This part closes the body of a racing quadcopter and carries its battery. Datum: the craft's centre, x to the side, y toward the tail.

- Stands on eight M3-tapped standoffs, 5 mm across, at x = ±12.5 and y = -64.5, -28, 28 and 88.5.
- Takes the tabs of two upright camera plates, each tab 5.6 x 2 mm, at x = ±11.75 and y = -52.5 and -41.7.
- The camera pivots 17 mm below the underside at y = -53. Its lens end is 19.4 mm across, 16.8 mm from the pivot, and must tilt 40° up.
- The battery (220 g, 76 mm long) sits centred on top, on a 3 mm rubber pad that is glued to this part and cut away round the central screws' heads, 1.65 mm high, so that they can't dig into the cells. It presses with 21 N at full thrust. A strap 20 mm wide and 1.2 mm thick goes round battery and part, and must not creep along.
- An 8 W transmitter below, from y = 38 to 82, needs air.
- Propellers sweep level with this part, to 25 mm from the centreline.
- 3,000 a year.

A flat plate does all of this, so I rout it from 2 mm phenolic laminate, about 161 mm long and 33 mm wide over most of its length. That leaves 8.5 mm to the propellers' sweep.

Between the central standoffs I cut no windows. With the whole battery load at mid-span, the stress is (21 x 56/4) / (30.6 x 2²/6) = 14 MPa. Behind them, three 15 x 11 mm windows let air to the transmitter; a fourth lies over the camera bay.

The strap lies in a notch in each edge, about 21 mm long at its floor. Lugs 17.5 mm from the centreline stand 1 mm beyond the strap and keep it in place.

The nose is a fork with a gap 16 mm wide ahead of y = -56.8, so the rim of the lens can dip into the gap. The lens then tilts to about 45°. The tab slots have 0.2 mm of play and a 1 mm drilled relief in each corner, since a router leaves round corners and the tabs are square.

CAD program (CadQuery, mm):

```python
"""Top plate."""

import cadquery as cq

PLATE_T = 2
M3_HOLE = 3.2
POST_X = 12.5
NOSE_POST_Y, MID_POST_Y, TAIL_POST_Y = -64.5, 28, 88.5
CORNER_R = 1.2
TAIL = [(18, 89.5), (13.5, 93.3), (8, 91), (5, 87.5), (0, 87)]
TOP_HALF_W, TOP_LUG = 16.5, 17.5
VIEW_GAP_X, VIEW_GAP_Y = 8, -56.8  # the top plate is open in front of the lens
TOP_NOSE = [(VIEW_GAP_X, VIEW_GAP_Y), (VIEW_GAP_X, -66), (11, -68.3), (15, -68.3), (TOP_HALF_W, -66)]
TOP_WINDOWS, TOP_WINDOW = [-47, 44, 60, 76], (15, 11)
SIDE_X = 11.75
TAB_YS, TAB_L, TAB_PLAY, RELIEF_D = [-52.5, -41.7], 5.6, 0.2, 1
STRAP_W, STRAP_T = 20, 1.2


def pair(x, y):
    return [(-x, y), (x, y)]


def four(x, y):
    return pair(x, -y) + pair(x, y)


def both_sides(half):
    return half + [(-x, y) for x, y in reversed(half) if x]


def fore(points):
    """The same run of corners on the nose side."""
    return [(x, -y) for x, y in reversed(points)]


MID_POSTS = four(POST_X, MID_POST_Y)
NOSE_POSTS, TAIL_POSTS = pair(POST_X, NOSE_POST_Y), pair(POST_X, TAIL_POST_Y)
TAB_SLOTS = [p for y in TAB_YS for p in pair(SIDE_X, y)]
TAB_SLOT = (PLATE_T + TAB_PLAY, TAB_L + TAB_PLAY)
TAB_RELIEFS = [(x + dx, y + dy) for x, y in TAB_SLOTS for dx, dy in four(TAB_SLOT[0] / 2, TAB_SLOT[1] / 2)]

waist = STRAP_W / 2 + 1  # the strap lies in a notch of each edge
flank = [(TOP_HALF_W - STRAP_T, waist), (TOP_LUG, waist + 2), (TOP_LUG, MID_POST_Y + 4), (TOP_HALF_W, MID_POST_Y + 8)]

windows = (
    cq.Workplane("XY")
    .pushPoints([(0, y) for y in TOP_WINDOWS])
    .rect(*TOP_WINDOW)
    .extrude(PLATE_T)
    .edges("|Z")
    .fillet(3)
)

plate = (
    cq.Workplane("XY")
    .polyline(both_sides(TOP_NOSE + fore(flank) + flank + [(TOP_HALF_W, TAIL[0][1] + 1)] + TAIL[1:]))
    .close()
    .extrude(PLATE_T)
    .edges("|Z")
    .fillet(CORNER_R)
    .cut(windows)
)

# Slots for the side plates' tabs, with a drilled relief in each corner.
plate = (
    plate.pushPoints(TAB_SLOTS)
    .rect(*TAB_SLOT)
    .cutBlind(PLATE_T)
    .pushPoints(TAB_RELIEFS)
    .circle(RELIEF_D / 2)
    .cutBlind(PLATE_T)
)

plate = plate.pushPoints(NOSE_POSTS + MID_POSTS + TAIL_POSTS).circle(M3_HOLE / 2).cutBlind(PLATE_T)

result = plate
```
